- This lid closes the front half of a robot wrist's service opening and keeps dust from the drive off the wafers. The arm draws air out of the housing, so air flows in at narrow gaps and carries the dust away from the wafers.
- Datum: wrist axis, x forward; z 0 is the flat top of the housing it lies on.
- Housing top: its edges run at y ±35.6 at x 0 and spread 7° each side, to the front at x 94. M2.5 threads at (46, ±37.5) and (90.5, ±43).
- Behind it lies a separate rear lid, which ends at x 39 and must slide out rearward while this one stays on.
- A shipping guard passes 4 mm above the housing top; nothing may catch on it.
- No load beyond handling. Wiped with isopropanol.
- 300 a year, with no press tools.

A flat lid with no load needs only a flat sheet, so it is laser-cut from 5052 aluminium, countersunk, deburred and anodised black. No tool has to be paid for.

The sheet is 2 mm thick. A 90° sink of 5.5 mm around a 2.9 mm hole is 1.3 mm deep, so 0.7 mm of straight hole remains under each M2.5 head. The heads lie flush, and half of the 4 mm below the guard stays free.

The sides follow the housing's 7° spread, 0.3 mm inside its edges. That makes the lid 80 mm wide at the back and 94 mm at the front. The front screws sit close to the corners, yet about 0.6 mm of metal remains outside their sinks.

The rear edge is at x 39.2. The 0.2 mm seam lets the rear lid slide away without dragging on this one.

CAD program (build123d, mm):

```python
"""Front cover."""

from math import cos, radians, sin, tan
from build123d import *

CLEAR = {1.6: 1.8, 2: 2.2, 2.5: 2.9, 3: 3.4, 4: 4.5}
SINK_D = {1.6: 3.6, 2: 4.5, 2.5: 5.5, 3: 6.7}  # where a head's cone meets the plane of its top: ISO 15065 for ISO 7046
WRIST_R = 35
COVER_SPREAD = 7
FRONT_X = 94
OUTER_R = 1.5
COVER_SCREW = 2.5
COVER_T = 2
COVER_SEAM_X, COVER_SEAM = 39, 0.2  # where the rear lid ends, and the gap from there to this one


def both_sides(*spots):
    return [(x, side * y) for x, y in spots for side in (1, -1)]


FRONT_COVER_SCREWS = both_sides((46, 37.5), (90.5, 43))


def corners(builder, convex):
    """The sharp corners of a sketch in the making that point outward, or inward."""
    sketch, found = builder.sketch_local, []
    for vertex in sketch.vertices():
        spot = Vector(vertex)
        ways = [edge.tangent_at(end) * (1 - 2 * end) for edge in sketch.edges() for end in (0, 1) if (edge @ end - spot).length < 1e-4]
        middle = ways[0] + ways[1]
        if middle.length > 0.02 and any(face.is_inside(spot + middle.normalized() * 0.05) for face in sketch.faces()) == convex:
            found.append(vertex)
    return found


def symmetric(*half):
    """A polygon's corners, anticlockwise, from those on the left listed rear to front."""
    return [(x, -y) for x, y in half] + list(reversed(half))


TANGENT = (-WRIST_R * sin(radians(COVER_SPREAD)), WRIST_R * cos(radians(COVER_SPREAD)))
NECK_Y = WRIST_R / cos(radians(COVER_SPREAD))  # half the outline's width abreast of the wrist axis


def cover_outline():
    with BuildSketch() as outline:
        with BuildLine():
            sides = Polyline(symmetric(TANGENT, (FRONT_X, NECK_Y + FRONT_X * tan(radians(COVER_SPREAD)))))
            ThreePointArc(sides @ 1, (-WRIST_R, 0), sides @ 0)
        make_face()
    return outline.sketch


edge_x = COVER_SEAM_X + COVER_SEAM
keep = Keep.TOP
screws = FRONT_COVER_SCREWS

with BuildPart() as cover:
    with BuildSketch() as plan:
        add(cover_outline())
        fillet(corners(plan, convex=True), OUTER_R)
        split(bisect_by=Plane.YZ.offset(edge_x), keep=keep)
    extrude(amount=COVER_T)
    with Locations(*[(x, y, COVER_T) for x, y in screws]):
        CounterSinkHole(CLEAR[COVER_SCREW] / 2, SINK_D[COVER_SCREW] / 2, counter_sink_angle=90)

result = cover.part
```
